- 6,000 a year, four in each robot arm.
- The part cushions the end stop of a swinging arm joint. It sits in an open pocket of an iron casting.
- Datum: an M6 thread, 12 mm deep, square to the pocket's flat floor.
- Behind: a flat wall, square to the floor, 32 mm from the thread.
- In front: a flat metal lug, about 30 mm wide, comes in along the floor toward the wall. It should first touch 32 mm in front of the thread. It covers everything from 10 mm above the floor upward, and at two of the four blocks from 6 mm.
- Room: 45 mm above the floor; to the side, 24 mm from the thread's axis at the wall, opening to 40 mm level with the thread.
- Worst hit: 0.7 m/s with over 2 kJ behind it, and a drive that can push with 34 kN.
- Some oil and flour dust; must be replaceable with hand tools.

A block of nitrile rubber fills the 64 mm between wall and lug, so a light push goes through rubber into the wall and hardly loads the screw. Nitrile stands the oil.

Seen from above, the back is 36 mm wide, the middle 48 and the nose 24, so the nose lands wholly on the 30 mm lug. The block is 42 mm high.

An M6 screw holds it through a 10 mm steel sleeve. The rubber under the screw's head is 10.5 mm thick, so it is nipped by half a millimetre and no more. The head lies deep in a 12 to 14 mm hole, 27 mm behind the nose, but at the lug's height.

Compression moulding in two halves asks for the 1.5° draft and the rounded edges.

The worst hit puts over 20 J into each cm³ and more than 40 MPa on the nose. Rubber won't survive that. Nor will the screw: to stop 2 kJ within the 27 mm in front of its head would take 74 kN on average, far more than nitrile gives at that squeeze, so the lug strikes the head and bends or shears the screw. Block, sleeve and screw are changed after such a hit, and a stub left in the thread has to come out with a hand drill and a screw extractor. How well the block stops the arm has to be tested.

CAD program (CadQuery, mm):

```python
"""Damper."""

import cadquery as cq

DRAFT = 1.5
DAMPER_HALF, DAMPER_HEIGHT = 32, 42


def make_damper():
    """Its nose meets a lug, and its back bears on the wall of its pocket."""
    outline = (
        cq.Sketch()
        .polygon([
            (-DAMPER_HALF, -18), (8, -24), (DAMPER_HALF, -12),
            (DAMPER_HALF, 12), (8, 24), (-DAMPER_HALF, 18),
            (-DAMPER_HALF, -18),
        ])
        .vertices()
        .fillet(5)
    )
    damper = (
        cq.Workplane("XY")
        .placeSketch(outline)
        .extrude(DAMPER_HEIGHT, taper=DRAFT)
        .faces(">Z")
        .edges()
        .fillet(3)
    )
    bore = (
        cq.Workplane("XZ")
        .polyline([(0, 0), (3.75, 0), (3.95, 10.5), (6, 10.5), (7, DAMPER_HEIGHT), (0, DAMPER_HEIGHT)])
        .close()
        .revolve(360, (0, 0), (0, 1))
    )
    return damper.cut(bore)


result = make_damper()
```
